In a ball nut, 3.175 mm balls must be lifted out of the screw's groove after 2.5 turns and led back to the start, in either direction of travel. The screw is right-handed with a lead of 10 mm, its crest is 15 mm across and its groove root 12.8 mm; the nut block has two parallel 5.05 mm holes, 8 mm to either side of the axis and 12.85 mm before and behind its middle, diagonally opposed, which end level with the axis. A strap presses on the part from outside, a rail's floor lies 23 mm from the axis, and 1,500 are needed a year.

Stainless tube of 5 x 0.6 mm has a 3.8 mm bore, which gives the balls 0.6 mm of play. I bend it into a U with a centre-line radius of 7.5 mm, 1.5 times its diameter. Its back then lies 21.5 mm from the axis and leaves 1.5 mm above the rail for the strap.

The mouths do the delicate work. Bending scatters, so the legs are left long and then faced on the mill at 21.5 mm from the tube's back. A 60 degree chamfer opens each mouth to 4.6 mm. The legs are cut to a radius of 7.65 mm and clear the turning crest by 0.15 mm, except for a tongue 1.1 mm wide on each. The tongue reaches in to 6.75 mm, 0.75 mm below the crest, and lifts the balls out of the groove. Its tip is blunted.

The model, in FreeCAD:

```python
"""Return tube."""

import math
import FreeCAD as App
import Part
from FreeCAD import Vector

AXIS = 32  # screw above the rail's foot
COS_30 = math.cos(math.radians(30))
DOWN = Vector(0, 0, -1)
FORE = Vector(0, -1, 0)
AFT = Vector(0, 1, 0)
LEAD = 10
BALL_CIRCLE = 16
NUT_L = 36
NUT_TURNS = 2.5
TUBE_D = 5
TUBE_WALL = 0.6
TUBE_R = 7.5
TUBE_Z = 13
LEG_X, EXIT_Y, LEG_LEAD = BALL_CIRCLE / 2, NUT_TURNS * LEAD / 2, 0.35  # the legs stand where the helix meets the tongues
LEG_Y = EXIT_Y + LEG_LEAD
LEGS = [(s * LEG_X, s * LEG_Y) for s in (-1, 1)]
MOUTH_D = 4.6
SCARF_R, TONGUE_R, TONGUE_Y, TONGUE_W, TONGUE_DROP = 7.65, 6.75, 13.35, 1.1, 3.1  # a tongue on each leg dips into the screw's groove
TONGUES = [Vector(s * (LEG_X - (TUBE_D - TUBE_WALL) / 2), s * TONGUE_Y, AXIS) for s in (-1, 1)]


def holes(shape, places, along, d, depth):
    for p in places:
        shape = shape.cut(Part.makeCylinder(d / 2, depth, p, along))
    return shape


def tapers(shape, places, along, d, end, depth):
    for p in places:
        shape = shape.cut(Part.makeCone(d / 2, end / 2, depth, p, along))
    return shape


def rounded_path(points, radius):
    """A polyline with its square corners rounded."""
    edges = []
    start = points[0]
    for before, corner, after in zip(points, points[1:], points[2:]):
        back = (before - corner).normalize() * radius
        ahead = (after - corner).normalize() * radius
        middle = corner + (back + ahead) * (1 - math.sqrt(0.5))
        edges.append(Part.LineSegment(start, corner + back).toShape())
        edges.append(Part.Arc(corner + back, middle, corner + ahead).toShape())
        start = corner + ahead
    edges.append(Part.LineSegment(start, points[-1]).toShape())
    return Part.Wire(edges)


def rod(path, start, r):
    profile = Part.Wire([Part.makeCircle(r, start, Vector(0, 0, 1))])
    return path.makePipeShell([profile], True, False)


TUBE_PATH = [
    Vector(LEG_X, LEG_Y, AXIS),
    Vector(LEG_X, LEG_Y, TUBE_Z),
    Vector(-LEG_X, -LEG_Y, TUBE_Z),
    Vector(-LEG_X, -LEG_Y, AXIS),
]

path = rounded_path(TUBE_PATH, TUBE_R)
tube = rod(path, TUBE_PATH[0], TUBE_D / 2).cut(rod(path, TUBE_PATH[0], TUBE_D / 2 - TUBE_WALL))
tube = tapers(tube, [Vector(*leg, AXIS) for leg in LEGS], DOWN, MOUTH_D, 0, MOUTH_D * COS_30)
tube = holes(tube, TONGUES, DOWN, 2, TONGUE_DROP)  # blunts their tips
for s, outward in ((-1, FORE), (1, AFT)):  # the legs clear the screw's crest on both sides of the tongue
    tube = holes(tube, [Vector(0, 0, AXIS)], outward, 2 * SCARF_R, TONGUE_Y - TONGUE_W / 2)
    tube = holes(tube, [Vector(0, 0, AXIS)], outward, 2 * TONGUE_R, NUT_L / 2)
    tube = holes(tube, [Vector(0, s * (TONGUE_Y + TONGUE_W / 2), AXIS)], outward, 2 * SCARF_R, TUBE_D)

result = tube.removeSplitter()
Part.show(result)
```
